A lift-off cabinet door hangs on small upright pins, four per cabinet and eight per vehicle, so 160 a year. Please design the pin.

It stands upright on the cabinet's 3 mm steel sheet, which is powder coated afterwards. Taking the sheet's top as datum, the door's 2 mm lip or hook must rest 10 mm above it. The openings in the door are 6.5 mm wide; some are round and some are slots 10.5 long. The door weighs about 8 kg with its panel, and two pins may have to carry all of it. It is lifted by hand, at most 10 mm, before it is drawn forward, and the person cannot see the pins while hanging it.

The pin has to locate the door and also hold it at the right height, so I turn it in one piece with a step. A foot of 12 mm diameter and 10 high sets the height. Its shoulder leaves 2.75 mm of bearing on each side of a 6.5 mm opening, ample for 40 N a pin.

Above it stands a 6 mm pin, 8 long. That clears the 10 mm of lift, and the 0.5 mm of play leaves room for powder coat. The top 3 mm taper to 2 mm diameter, so the door finds the pin by feel.

S235 bar welds readily to the sheet. A 1 mm chamfer round the foot gives the weld a groove.

The part in FreeCAD (millimetres):

```python
"""Door pin."""

import FreeCAD as App
import Part
from FreeCAD import Vector

DOOR_PIN = (6, 8)
PIN_FOOT = (12, 10)


def turn(profile):
    """Revolves a list of (radius, z) about z."""
    points = [Vector(r, 0, z) for r, z in profile]
    face = Part.Face(Part.makePolygon(points + points[:1]))
    return face.revolve(Vector(0, 0, 0), Vector(0, 0, 1), 360)


def door_pin_profile():
    (d, length), (foot, rise) = DOOR_PIN, PIN_FOOT
    return [(0, 0), (foot / 2 - 1, 0), (foot / 2, 1), (foot / 2, rise), (d / 2, rise), (d / 2, rise + length - 3), (1, rise + length), (0, rise + length)]


def make_door_pin():
    return turn(door_pin_profile())


result = make_door_pin()
Part.show(result)
```
